Eight pipette nozzles in a row must slide together to 4.5 mm pitch. Design the slider that holds one; 1,200 are needed a year, eight per machine. Datums are the nozzle's axis and the shoulder that bears under the slider. The nozzle's 2.5 mm shank rises 13 mm, with a waist for a set screw at 6.5 mm. Four 3 mm rods run along the row, 5.4 mm behind the axis, at heights of 5, 19, 25.5 and 34.5 mm. A bush, 5.33 mm at its middle, guides the slider on any one of the upper three; neighbours' bushes, 4.8 mm thick, pass on the other two. A cam plate 9.5 mm behind the axis moves a 2 mm pin at 30 mm. Seating a tip pushes up with 25 N, against a fixed ledge at 13.1 mm that begins 2.2 mm in front of the axis.

The pitch fixes the thickness: 4.4 mm leaves 0.1 mm between sliders. Free-cutting brass plate suits the thin walls, 0.9 mm beside the nozzle, and the small M2 thread.

The outline is an L. The foot, 13 mm high, holds the nozzle, and its top meets the ledge after 0.1 mm. The contact is 2.1 × 4.4 mm, so 25 N gives 2.7 MPa and the rods are spared most of the push. The neck behind carries the guides.

All three upper holes are 5.3 mm. Each can take the pressed bush or let a neighbour's pass with 0.25 mm all round, so one piece serves every place. An upright slot, 3.05 mm wide, on the lowest rod stops rotation without fighting the bush over height. The pin's hole sits between two bush holes.

The model, in CadQuery:

```python
"""Nozzle carrier. The slot on the lowest rod keeps it upright. A set screw holds the nozzle, which is changed from below; a fixed plate just behind the cam plate keeps the follower pin from backing out.
The solid has the nozzle's axis at x = 3 and the shoulder at z = 0; heights in the code are 245 more. +x is the brief's front."""

import cadquery as cq

pitch_range = (4.5, 13.5)
cam_pin_z = 275
nozzle_m = 3
nozzle_lock_z = 251.5
nozzle_carrier_m, nozzle_carrier_z, carrier_t = (-6.3, 1.3, 7.3), (245, 258, 283.5), pitch_range[0] - 0.1
rod_m = -2.4
rods_z = (279.5, 270.5, 264)
steady_rod_z = 250
slider_seat = 5.3

shank_bore, follower_seat = 2.53, 1.98

(back, neck, toe), (low, step, top) = nozzle_carrier_m, nozzle_carrier_z

body = (
    cq.Workplane("XZ")
    .polyline([(back, low), (toe, low), (toe, step), (neck, step), (neck, top), (back, top)])
    .close()
    .extrude(carrier_t / 2, both=True)
)
rod_holes = (
    cq.Workplane("XZ")
    .pushPoints([(rod_m, z) for z in rods_z])
    .circle(slider_seat / 2)
    .extrude(carrier_t, both=True)
)
steady_slot = (
    cq.Workplane("XZ")
    .center(rod_m, steady_rod_z)
    .slot2D(4.5, 3.05, 90)
    .extrude(carrier_t, both=True)
)
nozzle_hole = cq.Workplane("XY", origin=(nozzle_m, 0, low)).circle(shank_bore / 2).extrude(step - low)
lock_hole = cq.Workplane("YZ", origin=(toe, 0, nozzle_lock_z)).circle(2 / 2).extrude(-3.6)
follower_hole = cq.Workplane("YZ", origin=(back, 0, cam_pin_z)).circle(follower_seat / 2).extrude(3)

result = (
    body.cut(rod_holes)
    .cut(steady_slot)
    .cut(nozzle_hole)
    .cut(lock_hole)
    .cut(follower_hole)
    .translate((0, 0, -low))
)
```
